We need a lid for the connections on top of a servo motor, IP65, 30,000 a year. Measure x rearward from its front end, y from the centre line and z up from its rim, which sits on foam squeezed to 1 mm.

M2.5 threads lie at x = 8 and 64, y = ±7.7. A 7.4 mm power lead enters from the front at z = 4.9, in a 9 mm rubber bush. A saddle supports it from x = 5 to 12, where the lid must clamp it. A connector, 17.2 wide and 5.6 high, lies from x = 29 to 46, pushed up against the lid; wires loop beneath it, below z = 3.8. A slot for them runs from x = 31 to 58, and an earth screw sits at 64. Another cable passes 13.8 mm from the centre line, 12 at x = 75. Height is free up to z = 19.

I mould the lid in PA6-GF30 V0, which is stiff, flame-retardant and takes all the inner detail in one shot. It is 75 mm long and 11.2 high with 1.8 mm walls, so the roof lies at z = 9.4 and the connector just fits under it above the wires.

The width is 24 mm, and 27 from x = 26 to 58, which gives 3.1 mm beside the connector and still clears the passing cable.

Two ribs at x = 6.5 and 10.5 hang from the roof. Their arches are set 0.7 mm into the jacket, so closing the lid clamps the lead on its saddle. The front screws stand right beside them and take the clamping force directly.

Nylon creeps under a screw head, so each hole is 4 mm, for a brass sleeve that carries the load and fixes the foam's squeeze. The front gate is open at the rim, so the lid drops over lead and bush.

The model, in CadQuery:

```python
"""Power block."""

import cadquery as cq
from math import radians, tan

DRAFT = 1
BLOCK_L = 75
BLOCK_H = 11.2
BLOCK_R = 1.5
BLOCK_W, BLOCK_CORNER_R = 24, 2
BULGE_FROM, BULGE_L, BULGE_W = 26, 32, 27  # round the winding socket
BLOCK_WALL, BLOCK_ROOM_R, BLOCK_ROOF_R = 1.8, 1.1, 0.9  # inside corners: upright, and under the roof
BLOCK_SCREWS = [(x, y) for x in (8, 64) for y in (-7.7, 7.7)]  # the front pair stands beside the lead's clamp
BLOCK_SEAT_T = 4.3
BLOCK_WELL_D = 5.6
BLOCK_BOSS_D = 7.4
LIMITER_D = 4
POWER_LEAD_D, POWER_LEAD_Z, ARCH_W = 7.4, 4.9, 9
ARCH_FLARE = 0.3  # leans the flanks of the gate, where the mould's halves shut on each other
JAW_PLACES, JAW_T, JAW_BITE = (6.5, 10.5), 1.4, 0.7  # two ribs press the lead's jacket into its clamp

BLOCK_ROOM_H = BLOCK_H - BLOCK_WALL
ARCH_TOP, ARCH_L = BLOCK_ROOM_H - 0.05, BLOCK_WALL + BLOCK_ROOF_R + 0.2  # the lead's gate, through the wall and its fillet
BLOCK_PARTS = [(0, BLOCK_L, BLOCK_W), (BULGE_FROM, BULGE_L, BULGE_W)]  # from, long, wide


def arch(x, wide, top):
    """A round-topped gate across the block, open at its rim."""
    return (
        cq.Workplane("YZ", origin=(x, 0, 0))
        .moveTo(-wide / 2 - ARCH_FLARE, 0)
        .lineTo(wide / 2 + ARCH_FLARE, 0)
        .lineTo(wide / 2, top - wide / 2)
        .threePointArc((0, top), (-wide / 2, top - wide / 2))
        .close()
    )


def block_section(x, long, wide):
    """The outside of one part of the block."""
    plan = cq.Sketch().push([(x + long / 2, 0)]).rect(long, wide).reset().vertices().fillet(BLOCK_CORNER_R).reset()
    return (
        cq.Workplane("XY")
        .placeSketch(plan)
        .extrude(BLOCK_H, taper=DRAFT)
        .faces(">Z")
        .edges()
        .fillet(BLOCK_R)
    )


def block_room(x, long, wide, bosses=()):
    """The hollow under one part of the block, with all its corners rounded."""
    plan = cq.Sketch().push([(x + long / 2, 0)]).rect(long - 2 * BLOCK_WALL, wide - 2 * BLOCK_WALL).reset()
    if bosses:
        plan = plan.push(bosses).circle(BLOCK_BOSS_D / 2, mode="s").reset().clean()
    plan = plan.vertices(">Y or <Y").fillet(BLOCK_ROOM_R).reset()
    return (
        cq.Workplane("XY")
        .placeSketch(plan)
        .extrude(BLOCK_ROOM_H, taper=DRAFT)
        .faces(">Z")
        .edges()
        .fillet(BLOCK_ROOF_R)
    )


def block_jaw(x):
    """A rib's section, rounded into the roof."""
    high = BLOCK_ROOM_H - POWER_LEAD_Z - 1
    tip = JAW_T / 2 - high * tan(radians(DRAFT))
    roof, top = BLOCK_ROOM_H, BLOCK_ROOM_H + BLOCK_WALL / 2
    return (
        cq.Sketch()
        .polygon([
            (x - tip, roof - high),
            (x + tip, roof - high),
            (x + JAW_T / 2, roof),
            (x + 1.5 * JAW_T, roof),
            (x + 1.5 * JAW_T, top),
            (x - 1.5 * JAW_T, top),
            (x - 1.5 * JAW_T, roof),
            (x - JAW_T / 2, roof),
            (x - tip, roof - high),
        ])
        .vertices(cq.selectors.BoxSelector((x - JAW_T, roof - 0.1, -1), (x + JAW_T, roof + 0.1, 1)))
        .fillet(JAW_T / 2)
        .reset()
    )


block = block_section(*BLOCK_PARTS[0]).union(block_section(*BLOCK_PARTS[1]))

# Room, jaws for the lead, and screw wells
block = block.cut(block_room(*BLOCK_PARTS[0], BLOCK_SCREWS))
block = block.cut(block_room(*BLOCK_PARTS[1]))
for x in JAW_PLACES:
    block = block.union(cq.Workplane("XZ").placeSketch(block_jaw(x)).extrude(BLOCK_SCREWS[1][1], both=True))
for x in JAW_PLACES:
    block = block.cut(arch(x, POWER_LEAD_D, POWER_LEAD_Z + POWER_LEAD_D / 2 - JAW_BITE).extrude(JAW_T, both=True))
block = block.cut(
    cq.Workplane("XY", origin=(0, 0, BLOCK_H))
    .pushPoints(BLOCK_SCREWS)
    .circle(BLOCK_WELL_D / 2)
    .extrude(BLOCK_SEAT_T - BLOCK_H, taper=DRAFT)
)
block = block.cut(cq.Workplane("XY").pushPoints(BLOCK_SCREWS).circle(LIMITER_D / 2).extrude(BLOCK_SEAT_T))
block = block.cut(arch(0, ARCH_W, ARCH_TOP).extrude(ARCH_L))

result = block
```
